A 13.56 MHz, 750 W amplifier and its output filter need a circuit board on a flat heat sink, 140 x 240 mm, between lid walls at x = ±70 and y = 3.5 mm (x from the sink's centreline, y from its rear edge). The sink has M3 threads at (±62, 18/52/92/229) and (±33, 177); two transistors at (±19, 155), with 34 x 9.8 x 1.6 mm flanges and, at their top, leads spanning 19.5 mm in y, and a 10 x 19 mm thermostat at (46, 155) must touch the sink, which may reach 75 °C. Soldered through the board, over reliefs in the sink, are 2 mm coil legs at (45, 44.75), (23, 25.25), (-9.75, 46), (9.75, 24), (-23, 44.75) and (-45, 25.25), 2.5 mm choke leads at (-58, 109/135), and a jack's 1.8 mm pins at (-57, 74) and (-57±5.08, 74±5.08); we build 300 yearly.

The transistors and thermostat must touch the sink while their leads are soldered to the board, so I make a flat board with windows in it. It is FR4 of a high-Tg grade, etched and routed, because its copper runs hotter than the sink, which may itself reach 75 °C. The thickness of 1.6 mm equals that of the transistor flanges, so their leads lie flat on the board without bending.

One window of 74 x 11 mm takes both flanges, which together span 72 x 9.8 mm. That leaves 1 mm at each end and 0.6 mm along each side, and (19.5 − 11)/2 = 4.25 mm of every lead rests on the board for soldering. The thermostat's window, 11 x 20 mm, gives it 0.5 mm all round. Corners of 1 mm radius suit a router.

Ten 3.2 mm holes pass the M3 screws. The solder holes are 0.2 mm larger than their wires or pins: 2.2, 2.7 and 2.0 mm. The outline, 136 x 232 mm, stays 2 mm from the side walls and 0.5 mm from the rear one.

The model, in FreeCAD:

```python
"""Amplifier board."""

import FreeCAD as App
import Part
from FreeCAD import Vector

BOARD_T = 1.6
AMP_W, AMP_Y = 136, (4, 236)
AMP_SCREWS = [(s * x, y) for s in (-1, 1) for x, y in ((62, 92), (33, 177), (62, 229))]
FETS, FET_WINDOW = [(-19, 155), (19, 155)], (74, 11)
SWITCH_AT = (46, 155)
SWITCH_SIZE = (10, 19)
SHIELD_AT = (0, 35)
SHIELD_SCREWS = [(x, y) for x in (-62, 62) for y in (-17, 17)]
COIL_WIRE = 2
COIL_R = 11
COIL_PITCH = 3
COIL_TURNS = 6.5
COILS = [(34, 35, 0), (0, 35, 90), (-34, 35, 0)]  # the middle one is turned so that they don't couple
COIL_LEGS = [(s * COIL_R, s * COIL_PITCH * COIL_TURNS / 2) for s in (1, -1)]
CHOKE_AT = (-48, 122)
CHOKE_WIRE = 2.5
CHOKE_LEADS = [(-10, -13), (-10, 13)]
OUTPUT_AT = (-57, 74)
OUTPUT_PIN = 1.8
OUTPUT_LEGS = [(x, y) for x in (-5.08, 5.08) for y in (-5.08, 5.08)]
ORIGIN = [(0, 0)]


def around(centre, points):
    return [(centre[0] + u, centre[1] + v) for u, v in points]


def turned(leg, turn):
    leg = App.Rotation(Vector(0, 0, 1), turn).multVec(Vector(leg[0], leg[1], 0))
    return leg.x, leg.y


COIL_PADS = [p for x, y, turn in COILS for p in around((x, y), [turned(leg, turn) for leg in COIL_LEGS])]
OUTPUT_PADS = around(OUTPUT_AT, ORIGIN + OUTPUT_LEGS)
AMP_HOLES = AMP_SCREWS + around(SHIELD_AT, SHIELD_SCREWS)


def block(x, y, z):
    """A box between the limits on each axis."""
    size = [abs(b - a) for a, b in (x, y, z)]
    return Part.makeBox(*size, Vector(min(x), min(y), min(z)))


def bosses(d, span, points):
    """Cylinders between two heights."""
    return [Part.makeCylinder(d / 2, max(span) - min(span), Vector(x, y, min(span))) for x, y in points]


def pad(w, h, r, span, centre):
    """A rounded rectangle between two heights."""
    x, y = centre
    box = block((x - w / 2, x + w / 2), (y - h / 2, y + h / 2), span)
    upright = [e for e in box.Edges if e.BoundBox.ZLength > (span[1] - span[0]) / 2]
    return box.makeFillet(r, upright)


part = block((-AMP_W / 2, AMP_W / 2), AMP_Y, (0, BOARD_T))
part = part.cut(pad(*FET_WINDOW, 1, (0, BOARD_T), (0, FETS[0][1])))
part = part.cut(pad(SWITCH_SIZE[0] + 1, SWITCH_SIZE[1] + 1, 1, (0, BOARD_T), SWITCH_AT))
part = part.cut(bosses(3.2, (0, BOARD_T), AMP_HOLES))
part = part.cut(bosses(OUTPUT_PIN + 0.2, (0, BOARD_T), OUTPUT_PADS))
part = part.cut(bosses(COIL_WIRE + 0.2, (0, BOARD_T), COIL_PADS))
part = part.cut(bosses(CHOKE_WIRE + 0.2, (0, BOARD_T), around(CHOKE_AT, CHOKE_LEADS)))

result = part
Part.show(result)
```
